At each end of a rover, two sloping braces from the outrigger struts meet near the middle of the upright end wall, and a single part must tie them to it. Measured from the wall's outer face and the height of the outrigger's axis, the wall has M5 bolts 149 mm up and 22 mm either side of the middle; the braces lie on a plane that falls outwards at 48° below level, with their M5 bolts 32 mm out, 94 mm up and 16 mm either side. Each brace pushes or pulls with about 0.3 kN along that plane, and at the rear a 50 × 25 mm spacer block lies under the same bolts; two are needed a year.

Both forces lie in the plane of the braces, so a sheet laid in that plane carries them by tension and compression, with little bending. One fold then brings the sheet flat onto the wall.

I cut it by laser from 3 mm 5052 and fold it once, by 42°, which is the angle between the wall and the sloping plane. A machined block would do the same job with far more metal.

- The width is 70 mm. That leaves 13 mm from the wall bolts' centres to the edges, and 19 mm at the braces.
- The wall leg ends 11 mm above its bolts. The sloping leg runs 15 mm past the brace bolts.
- All four holes are 5.5 mm. The clearance takes up small errors in the fold and in the struts.
- The same piece fits front and rear, because both ends slope alike.
- Tumbling rounds the edges that hands meet.

CAD program (CadQuery, mm):

```python
"""Apex bracket. x runs out from the wall, z up from the outrigger's axis; the sloping leg lies in the struts' upper face."""

import math
import cadquery as cq

RIGHT, LEFT = -1, 1
SIDES = (RIGHT, LEFT)


def sin(degrees):
    return math.sin(math.radians(degrees))


def cos(degrees):
    return math.cos(math.radians(degrees))


CLEAR = {3: 3.4, 4: 4.5, 5: 5.5, 6: 6.6, 8: 9, 10: 11}  # ISO 273 medium
PLATE_T = 3
TUBE = 25
OVERHANG, STRUT_SLOPE = 100, 48
APEX_AT = 115
APEX_Y = 16
APEX_W, APEX_LIP, APEX_TOP, APEX_BOLT_Z, APEX_BOLT_Y = 70, 15, 160, 149, 22


def strut_axes():
    """Up along a strut, and square to it on its upper side."""
    return cq.Vector(-cos(STRUT_SLOPE), 0, sin(STRUT_SLOPE)), cq.Vector(sin(STRUT_SLOPE), 0, cos(STRUT_SLOPE))


def on_strut(along, above=0):
    u, n = strut_axes()
    return cq.Vector(OVERHANG, 0, 0) + u * along + n * above


def knee(x, above):
    """Where a line above the strut's axis meets the upright at x."""
    return on_strut((OVERHANG + above * sin(STRUT_SLOPE) - x) / cos(STRUT_SLOPE), above)


upper, lower = TUBE / 2, TUBE / 2 - PLATE_T
knee_back, knee_front = knee(0, lower), knee(PLATE_T, upper)
tip_lower, tip_upper = on_strut(APEX_AT - APEX_LIP, lower), on_strut(APEX_AT - APEX_LIP, upper)

# sheet bent at a middle radius of 1.5 thicknesses
bracket = (
    cq.Workplane("XZ")
    .polyline([
        (0, APEX_TOP),
        (knee_back.x, knee_back.z),
        (tip_lower.x, tip_lower.z),
        (tip_upper.x, tip_upper.z),
        (knee_front.x, knee_front.z),
        (PLATE_T, APEX_TOP),
    ])
    .close()
    .extrude(APEX_W / 2, both=True)
    .edges(cq.selectors.NearestToPointSelector(knee_back.toTuple()))
    .fillet(2 * PLATE_T)
    .edges(cq.selectors.NearestToPointSelector(knee_front.toTuple()))
    .fillet(PLATE_T)
)

# bolt holes through the upright and the sloping leg
upright_face = cq.Workplane("YZ", origin=(PLATE_T, 0, 0))
leg_face = cq.Workplane(cq.Plane(origin=on_strut(APEX_AT, upper), xDir=(0, 1, 0), normal=strut_axes()[1]))
bracket = (
    bracket.copyWorkplane(upright_face)
    .pushPoints([(s * APEX_BOLT_Y, APEX_BOLT_Z) for s in SIDES])
    .hole(CLEAR[5])
    .copyWorkplane(leg_face)
    .pushPoints([(s * APEX_Y, 0) for s in SIDES])
    .hole(CLEAR[5])
)

result = bracket
```
